- Body of a short adjustable wrench: fixed jaw, guide for the sliding jaw, seat for the worm, spine of the handle.
- Datum: x back from the throat, y down from the fixed jaw's face.
- Sliding jaw: 23.5 mm deep; 7.4 mm round slide on x 9.75, 4.5 mm web; travel 25.9 mm.
- Worm: 13.5 mm across, 13.9 long, on x 17, lower end at y 31.5; thumbed from both sides.
- Worm pin on x 17, from the lower edge: M5 thread 5.5 long, 4.1 mm shank, 26.5 overall.
- Moulded grip: starts at (34.7, 29.5), runs back and down at 22.5°. Its hanging eye begins 81 mm along. Its mould holds the frame's end on 4 mm cone pins, 71 mm along.
- Loads: 5,800 N on the jaw at x −14.7, half more at proof; 550 N, 57 mm along the grip.
- Head at most 15 mm thick, tips 9.
- Scale: sixteenths to 1 in, from y 11.
- 50,000 a year, low cost.

One piece must be thick round a guideway and thin at the jaw tips and handle. At this volume that means a drop forging, in C45 for cost, hardened. The cheeks taper from 13.5 mm just behind the guide bore's axis to 7.9 mm at the tips.

The bore is 7.5 mm and the slot 4.6 mm, giving 0.1 mm of play on slide and web. The bore is drilled in solid metal, because the forging is pierced only behind it.

The window is 14 mm long, 0.1 mm more than the worm. Its lower corner beside the bore lies next to the wall that takes the jaw load, so it gets a 3.5 mm radius; the upper one gets 2 mm.

The tang is about 20 × 7 mm and ends at 79 mm, short of the hanging eye. Two notches in each edge, 2.2 mm deep, lock the grip. A 2.5 mm hole, countersunk to about 3.8 mm on both sides, takes the mould's pins.

The model, in FreeCAD:

```python
"""Frame. X runs back from the throat as in the brief, but Y runs up from the fixed jaw's face, so the brief's y is -Y here. Z = 0 is midway between the cheeks."""

import FreeCAD as App
import Part
from FreeCAD import Vector
from math import cos, radians, sin, tan

jaw_depth, tip_lean, tip_run = 23.5, 1.4, 8
throat_bevel, throat_r = (3.7, 5.5), 2.5  # both ends of the bevel are well rounded for the quench
cheek_z, cheek_angle = 5.8, 4.5  # half thickness at the throat, and taper toward the tips
handle_root, handle_angle = (34.7, -29.5), 22.5
on_handle = App.Placement(Vector(*handle_root, 0), App.Rotation(Vector(0, 0, 1), -handle_angle))
die_draft, edge_r, ridge_r, cheek_stock = 7, 2, 4, 0.5
head_plan = [(8.7, 14.9, 14.5), (-12.5, 14.9, 31), (-25.5, 1.1, 2.5), (-25.5, -3, 2.5), (-5, -2, 3), (-2, -6, 3), (-3, -43.6, 3)]
ridge_x, neck_side = 10.3, [(27, 3.7, 30), (95, 3.1, 30), (120, 1.7, 0)]
tang_root_x, tang_root_w, neck_r = -5, 20.4, 25  # along the handle
tang_l, tang_end, tang_r = 79, (-8, 11), 3  # its edges end on the finger and the palm side
keys_x, key_l, key_depth = (14, 42), 7, 3.3  # notches forged in both edges, which the grip is moulded into
seat_at, seat_z, seat_d, seat_hole = (71, 1.2), 2.9, 4, 2.5  # a countersunk hole by which the grip's mould holds the tang's end
bore_x, bore_d, slot_w, play = 9.75, 7.5, 4.6, 0.1  # slot and running play
saw_d, saw_at = 25, (-4.5, -13)  # the slot ends in the arc of its saw
relief_w, relief_angle, relief_y, relief_x, relief_l = 5, 50, 1.5, 8, 17  # a wider, slanted pocket behind the fixed jaw clears the web
worm_x, window_y = 17, -24.5
window_w, window_l, window_r, window_stock = 15.5, 14, 1, 0.6
front_r = (3.5, 2)  # under the recess, the lower and upper corners beside the bore carry the most load
window_low, window_high = window_y - window_l / 2, window_y + window_l / 2
window_front, window_back = worm_x - window_w / 2, worm_x + window_w / 2
window_corners = [(window_front, window_low, front_r[0]), (window_back, window_low, window_r),
                  (window_back, window_high, window_r), (window_front, window_high, front_r[1])]
pierced_x, pierced_w = 19.2, 10  # the forging is pierced only behind the bore
recess_x, recess_z, recess_flare = 9.4, 5.6, 45  # over the bore the window is forged as a recess
scale_y, tick_step, ticks, long_every = -11, 25.4 / 16, 17, 4
tick_short, tick_long, tick_depth, tick_angle = 1.7, 3, 0.25, 60
worm_bore = 4.2
pin_d = worm_bore - play
pin_l = 26.5
pin_chamfer = 0.5
pin_y = -37.7
pin_thread = 5
drill_cone = tan(radians(31))
pin_hole_end = pin_y + pin_l + (pin_d / 2 - pin_chamfer) * drill_cone  # like a set screw, the pin is locked by its tip in the drill's cone
mouth_corners = [(0, -48), (0, -throat_bevel[1], throat_r), (-throat_bevel[0], 0, throat_r), (-jaw_depth, 0), (tip_lean - jaw_depth, tip_run)]


def cheek(x):
    """Half thickness over the ground cheeks."""
    return cheek_z + x * tan(radians(cheek_angle))


def outline(corners, inset=0, z=0):
    """A closed wire within corners (x, y[, radius]). An inset needs round corners, listed counterclockwise."""
    points = [Vector(c[0], c[1], z) for c in corners]
    stops = []
    for i, (corner, point) in enumerate(zip(corners, points)):
        r = corner[2] if corner[2:] else 0
        if not r:
            stops.append([point])
            continue
        back = (points[i - 1] - point).normalize()
        ahead = (points[(i + 1) % len(points)] - point).normalize()
        half_angle = back.getAngle(ahead) / 2
        bisector = (back + ahead).normalize()
        centre = point + bisector * (r / sin(half_angle))
        start = point + back * (r / tan(half_angle))
        middle = centre - bisector * r
        end = point + ahead * (r / tan(half_angle))
        shift = inset if back.cross(ahead).z < 0 else -inset
        stops.append([p + (centre - p) * (shift / r) for p in (start, middle, end)])
    edges = []
    for i, stop in enumerate(stops):
        if len(stop) == 3:
            edges.append(Part.Arc(*stop).toShape())
        edges.append(Part.LineSegment(stop[-1], stops[(i + 1) % len(stops)][0]).toShape())
    return Part.Wire(edges)


def slot(length, width):
    """A closed wire along X with round ends."""
    x, y = (length - width) / 2, width / 2
    return Part.Wire([
        Part.LineSegment(Vector(-x, -y, 0), Vector(x, -y, 0)).toShape(),
        Part.Arc(Vector(x, -y, 0), Vector(x + y, 0, 0), Vector(x, y, 0)).toShape(),
        Part.LineSegment(Vector(x, y, 0), Vector(-x, y, 0)).toShape(),
        Part.Arc(Vector(-x, y, 0), Vector(-x - y, 0, 0), Vector(-x, -y, 0)).toShape(),
    ])


def extrude_both(wire, depth):
    """A prism reaching depth to either side of Z = 0."""
    return Part.Face(wire).extrude(Vector(0, 0, 2 * depth)).translated(Vector(0, 0, -depth))


def extrude_side(corners):
    """A prism across the whole frame, from corners (x, z[, radius])."""
    return extrude_both(outline(corners), 80).rotated(Vector(0, 0, 0), Vector(1, 0, 0), 90)


def extrude_draft(corners, height, angle, z=0):
    """A prism up from z that narrows by the angle."""
    top = outline(corners, height * tan(radians(angle)), z + height)
    return Part.makeLoft([outline(corners, 0, z), top], True, True)


def frame_plan():
    """The corners of the frame's outline on the parting line: the head, then the tang's finger side and palm side."""
    corners = [(x + ahead, depth, tang_r) for x in keys_x for ahead, depth in ((-key_l / 2, 0), (0, key_depth), (key_l / 2, 0))]
    edges = []
    for side, end in zip((-1, 1), tang_end):
        slope = (end - side * tang_root_w / 2) / (tang_l - tang_root_x)
        for x, depth, r in [(tang_root_x, 0, neck_r), *corners, (tang_l, 0, tang_r)][::-side]:
            at = on_handle.multVec(Vector(x, end - (tang_l - x) * slope - side * depth, 0))
            edges.append((at.x, at.y, r))
    return [*head_plan, *edges]


def frame_forging():
    """A drop forging parted on Z = 0. From the side, its cheeks rise to the ridge, and the corners behind follow."""
    hole_l = window_l - 2 * window_stock
    low, high = window_y - hole_l / 2, window_y + hole_l / 2

    def hole_corners(front, back, r):
        return [(front, low, r), (back, low, r), (back, high, r), (front, high, r)]

    pierced = extrude_draft(
        hole_corners(pierced_x - pierced_w / 2, pierced_x + pierced_w / 2, window_r), 8, -die_draft)
    crown = [(-30, cheek(-30) + cheek_stock), (ridge_x, cheek(ridge_x) + cheek_stock, ridge_r), *neck_side]
    above = extrude_side([*crown, (crown[-1][0], 9), (crown[0][0], 9)])
    recess = extrude_draft(hole_corners(recess_x, window_back, window_r / 2), 3, -recess_flare, recess_z)

    half = extrude_draft(frame_plan(), 8, die_draft).cut(pierced).cut(above).Solids[0]
    rim = []
    for face in half.Faces:
        u0, u1, v0, v1 = face.ParameterRange
        if abs(face.normalAt((u0 + u1) / 2, (v0 + v1) / 2).z) < 0.5:
            rim += [e for e in face.Edges if e.BoundBox.ZMin > 1]
    half = half.makeFillet(edge_r, rim).cut(recess)
    return half.fuse(half.mirror(Vector(0, 0, 0), Vector(0, 0, 1))).removeSplitter()


def tang_seat():
    """What is cut for the hole in the tang and its two countersinks. Beyond the tang's faces it runs on, as wide as the mould's pins."""
    sink_z = seat_z - (seat_d - seat_hole) / 2
    profile = [(0, -10), (seat_d / 2, -10), (seat_d / 2, -seat_z), (seat_hole / 2, -sink_z),
               (seat_hole / 2, sink_z), (seat_d / 2, seat_z), (seat_d / 2, 10), (0, 10), (0, -10)]
    face = Part.Face(Part.makePolygon([Vector(r, 0, z) for r, z in profile]))
    seat = face.revolve(Vector(0, 0, 0), Vector(0, 0, 1), 360)
    return seat.translated(on_handle.multVec(Vector(*seat_at, 0)))


cheeks = extrude_side([(-30, -cheek(-30)), (120, -cheek(120)), (120, cheek(120)), (-30, cheek(-30))])
frame = frame_forging().common(cheeks)

# throat, fixed face and window
frame = frame.cut(extrude_both(outline([*mouth_corners, (-30, tip_run), (-30, -48)]), 8))
frame = frame.cut(extrude_both(outline(window_corners), 8))

# guide bore
frame = frame.cut(Part.makeCylinder(bore_d / 2, 100, Vector(bore_x, -50, 0), Vector(0, 1, 0)))

# slot
frame = frame.cut(
    extrude_both(slot(40 + saw_d, saw_d), slot_w / 2)
    .rotated(Vector(0, 0, 0), Vector(0, 0, 1), 90)
    .translated(Vector(saw_at[0], saw_at[1] - 20, 0))
)

# pocket at the slot's end
slant = radians(relief_angle)
pocket = (
    extrude_both(slot(relief_l * cos(slant) + relief_w, relief_w), 20)
    .translated(Vector((relief_y - relief_l / 2) * cos(slant), 0, 0))
    .rotated(Vector(0, 0, 0), Vector(1, 0, 0), 90)
    .rotated(Vector(0, 0, 0), Vector(0, 0, 1), 90 + relief_angle)
    .common(Part.makeBox(50, 100, 20, Vector(relief_x - 50, -50, -10)))
)
frame = frame.cut(pocket)

# tapped M5 and blind holes for the pin
pin_profile = [(0, -45), (pin_thread / 2, -45), (pin_thread / 2, window_y), (worm_bore / 2, window_y),
               (worm_bore / 2, pin_hole_end - drill_cone * worm_bore / 2), (0, pin_hole_end), (0, -45)]
pin_face = Part.Face(Part.makePolygon([Vector(worm_x, y, r) for r, y in pin_profile]))
frame = frame.cut(pin_face.revolve(Vector(worm_x, 0, 0), Vector(0, 1, 0), 360))
frame = frame.cut(tang_seat())

# scale
half = 2 * tick_depth * tan(radians(tick_angle / 2))
for k in range(ticks):
    length = tick_short if k % long_every else tick_long
    section = [(0, -tick_depth), (half, tick_depth), (-half, tick_depth), (0, -tick_depth)]
    mark = (
        Part.Face(Part.makePolygon([Vector(-length, y, z) for y, z in section]))
        .extrude(Vector(2 * length, 0, 0))
        .rotated(Vector(0, 0, 0), Vector(0, 1, 0), -cheek_angle)
        .translated(Vector(0, scale_y - k * tick_step, cheek_z))
    )
    frame = frame.cut(mark)

result = frame.removeSplitter()
Part.show(result)
```
